Job: join the first wheel of a winch servo's gear train to the next stage, turning on a fixed pin. Z 0 is the pinion's lower end, 0.05 mm below the wheel.

- Fixed pin, 1.97 mm across, greased. The shop's smallest reamer is 2 mm.
- First wheel: brass, 1.2 mm thick, from Z 0.05. It must be fixed to this part without slip.
- Drives a 45-tooth wheel, module 0.3, shift −0.3, at 9.0 mm centres, face from Z 1.8 to 3.3. Ratio 45:15.
- A gear on the same pin begins at Z 3.9.
- Above Z 4.15 the output wheel's rim comes within 2.52 mm of the pin's axis.
- 0.04 N·m at stall; about 3,080 rpm when running free.
- Quantity: 10,000 a year.

This is a small, fast gear with every tooth in use three times as often as its mate's, so it is stainless 420, hobbed and then hardened. Fifteen teeth with a shift of +0.3 leave 0.96 mm of metal between tooth root and the reamed 2.0 mm bore.

The lower 1.25 mm is turned to 4.8 mm, then one hobbing pass cuts teeth along the full 3.85 mm. The shortened teeth press into a matching hole in the brass wheel. They key the joint without a separate hub, and 0.05 mm stands proud below the wheel as the running face.

The free end stops 0.05 mm short of the next gear. Its teeth have a 0.35 mm chamfer, which brings their end radius from 2.64 to 2.29 mm, short of the output wheel's rim at 2.52 mm. Even with the end play taken up, the two can't touch.

The part in build123d (millimetres):

```python
"""First pinion."""

import math
from build123d import *

DECK = 23.3
LEAD_IN = 0.3
GEAR_GAP = 0.55
FIRST_PINION = (0.3, 15, 0.3)
PRESSURE_ANGLE = 20
BACKLASH = 0.04
FIRST_FACE = 1.2
SECOND_FACE = 1.5
STUB_PROUD = 0.05
TOOTH_CHAMFER = 0.35  # on the pinions' free ends; the first pinion's keeps it clear of the output wheel
GEAR_BORE = 2.0


def tip_d(gear):
    return gear[0] * (gear[1] + 2 + 2 * gear[2])


def stub_d(pinion):
    return round(pinion[0] * (pinion[1] + 1), 1)


FIRST_Z = DECK + 0.3
SECOND_Z = FIRST_Z + FIRST_FACE + GEAR_GAP
FIRST_PINION_TOP = SECOND_Z + SECOND_FACE + GEAR_GAP


def polar(r, angle, about=(0, 0)):
    return about[0] + r * math.cos(math.radians(angle)), about[1] + r * math.sin(math.radians(angle))


def rise(sketch, z0, z1, lean=0.0, mode=Mode.ADD, end_r=0.0):
    """Extrudes each face of a sketch from z0 to z1, narrowing by the draft angle "lean", and rounds the far end by end_r."""
    for face in sketch.faces():
        with BuildPart() as feature:
            extrude(Pos(0, 0, z0) * face, amount=abs(z1 - z0), dir=(0, 0, z1 - z0))
            if lean:
                draft([f for f in feature.faces() if f.bounding_box().size.Z > 0.01], Plane((0, 0, z0), z_dir=(0, 0, z1 - z0)), lean)
            if end_r:
                fillet(feature.edges().filter_by_position(Axis.Z, z1 - 0.01, z1 + 0.01), end_r)
        add(feature.part, mode=mode)


def post(d, places, z0, z1, lean=0.0, mode=Mode.ADD):
    """Round bosses or cored holes, d across at z0, that narrow by the draft angle "lean" toward z1."""
    high, seat = abs(z1 - z0), (Align.CENTER, Align.CENTER, Align.MIN)
    with Locations(*[Plane((x, y, z0), x_dir=(1, 0, 0), z_dir=(0, 0, z1 - z0)) for x, y in places]):
        if lean:
            Cone(d / 2, d / 2 - high * math.tan(math.radians(lean)), high, align=seat, mode=mode)
        else:
            Cylinder(d / 2, high, align=seat, mode=mode)


def lead_in(d, places, z, way, size=LEAD_IN):
    """Chamfers the mouths of holes that start at z and run up (way = 1) or down."""
    post(d + 2 * size, places, z, z + way * (size + 0.1), 45, Mode.SUBTRACT)


def half_tooth(gear, r, backlash):
    """Half the angle that an involute tooth fills at radius r."""
    module, count, shift = gear
    alpha = math.radians(PRESSURE_ANGLE)
    base = module * count / 2 * math.cos(alpha)
    thick = module * (math.pi / 2 + 2 * shift * math.tan(alpha)) - backlash
    roll = math.acos(min(base / r, 1))
    return math.degrees(thick / (module * count) + math.tan(alpha) - alpha - math.tan(roll) + roll)


def teeth(gear, backlash=BACKLASH):
    """A spur gear's outline, with one tooth on +X."""
    module, count, _ = gear
    tip = tip_d(gear) / 2
    root = tip - 2.25 * module
    radii = [root + (tip - root) * k / 4 for k in range(5)]
    half = [half_tooth(gear, r, backlash) for r in radii]
    with BuildLine() as tooth:
        near = Spline(*[polar(r, -a) for r, a in zip(radii, half)])
        far = Spline(*[polar(r, a) for r, a in zip(radii[::-1], half[::-1])])
        ThreePointArc(near @ 1, (tip, 0), far @ 0)
        ThreePointArc(far @ 1, polar(root, 180 / count), polar(root, 360 / count - half[0]))
    return Face(Wire([edge.rotate(Axis.Z, 360 * k / count) for k in range(count) for edge in tooth.edges()]))


def turned(profile, mode=Mode.ADD):
    """Revolves a half section, given as (diameter, z), about Z."""
    with BuildSketch(Plane.XZ) as section:
        Polygon(*[(d / 2, z) for d, z in profile], align=None)
    revolve(section.sketch, Axis.Z, mode=mode)


FIRST_PINION_SIZES = (FIRST_PINION, FIRST_FACE + STUB_PROUD, FIRST_PINION_TOP - FIRST_Z + STUB_PROUD)


def stub_pinion(gear, stub, long):
    with BuildPart() as pinion:
        rise(teeth(gear), 0, long)
        turned([(stub_d(gear) - 0.4, 0), (stub_d(gear), 0.2), (stub_d(gear), stub), (2 * tip_d(gear), stub), (2 * tip_d(gear), 0)], Mode.SUBTRACT)
        turned([(tip_d(gear) - 2 * TOOTH_CHAMFER, long), (tip_d(gear) + 2, long - TOOTH_CHAMFER - 1), (tip_d(gear) + 2, long)], Mode.SUBTRACT)
        post(GEAR_BORE, [(0, 0)], 0, long, mode=Mode.SUBTRACT)
        lead_in(GEAR_BORE, [(0, 0)], 0, 1, 0.15)
        lead_in(GEAR_BORE, [(0, 0)], long, -1, 0.15)
    return pinion.part


result = stub_pinion(*FIRST_PINION_SIZES)
```
